Six of these posts hang a washing drone's payload tray 83 mm below its body, measured face to face. M4 x 12 screws enter each end on the post's axis through 2.5 mm of sheet, and at two posts through a 3 mm pad as well; the fitter has to keep the post from turning while he tightens them. With the hose trailing aside a post is pulled with up to about 70 N and pushed up to 13 N sideways, it is wet with bleach, and 1,800 are used a year.

Strength hardly matters here. The sideways 13 N bends a post fixed at both ends with 13 N x 41.5 mm = 0.54 N m, about 5 MPa in a 10 mm hexagon. The thread and the spanner set the size instead: 10 mm across flats leaves 3 mm round an M4 thread and takes a common spanner.

Hexagon bar in 6061-T6 comes with its flats finished, so the post is only sawn to 83 mm and tapped at both ends in a jig. Through 2.5 mm of sheet the screw reaches 9.5 mm in. I tap 11 mm deep, so it never bottoms before it clamps. With the extra pad 6.5 mm are still engaged, over one and a half diameters. The bar is left bare, so it depends on the rinse after work.

The part in CadQuery (millimetres):

```python
"""Standoff."""

import math

import cadquery as cq

STANDOFF_LENGTH = 83
STANDOFF_AF = 10
STANDOFF_THREAD = 11
PITCH = {3: 0.5, 4: 0.7, 5: 0.8, 6: 1}


def core_depth(d, depth):
    """How deep a blind thread is drilled."""
    return depth + 2 * PITCH[d]


def tapped(body, d, face, depth):
    """A blind thread into the face picked by a selector."""
    return (
        body.faces(face).workplane().hole(d, depth)
        .faces(face).workplane().hole(d - PITCH[d], core_depth(d, depth))
    )


part = (
    cq.Workplane("XY")
    .polygon(6, STANDOFF_AF / math.cos(math.radians(30)))
    .extrude(STANDOFF_LENGTH)
)
part = tapped(part, 4, "<Z", STANDOFF_THREAD)
part = tapped(part, 4, ">Z", STANDOFF_THREAD)

result = part
```
